In a robot's shoulder joint, eight M12 screws hold a thin-walled gear cup to the output. They stand on Ø60, from 0° and every 45°, with heads of Ø18, in 13.5 mm holes. The cup's boss is Ø80 and flat on top. It carries up to 1260 N m by friction alone.

The heads alone would press unevenly on the boss, so design what goes between. A Ø32 cable tube rises through the middle and turns with the boss. Spinning parts begin 23 mm above the boss, and the screw heads themselves need 12 mm of that. It all runs in grease. We need 1600 a year.

Friction at 0.15 calls for 1260 / (8 × 0.03 × 0.15) = 35 kN per screw. Under a bare head there are only 111 mm² of boss, so it would see 314 MPa there and little between the screws.

One ring under all eight heads spreads this, and can't turn or get lost as loose washers can. It is C45 steel sheet, 3 mm thick. If pressure spreads at 45°, each head's 18 mm grows to 24 mm at the boss, more than the 23 mm from screw to screw, so the loaded areas meet.

The ring is flat with plain holes, which makes it a laser-cut part, blackened. Its Ø82 outside covers the whole boss, and its Ø33 bore clears the cable tube by 0.5 mm all round. The heads end about 15 mm above the boss, 8 mm short of the spinning parts.

The part in CadQuery (millimetres):

```python
"""Shoulder clamp ring."""

import cadquery as cq

CLEAR = {3: 3.4, 4: 4.5, 5: 5.5, 6: 6.6, 8: 9, 10: 11, 12: 13.5}
CLAMP_RING = 3.04

boss_d = 80
tube_d = 32
cup_screws_m, cup_screws_circle, cup_screws_count = 12, 60, 8

ring = (
    cq.Workplane("XY")
    .circle((boss_d + 2) / 2)
    .circle((tube_d + 1) / 2)
    .extrude(CLAMP_RING)
)

# flexspline screws
screws = (
    cq.Workplane("XY")
    .polarArray(cup_screws_circle / 2, 0, 360, cup_screws_count)
    .circle(CLEAR[cup_screws_m] / 2)
    .extrude(CLAMP_RING)
)

result = ring.cut(screws)
```
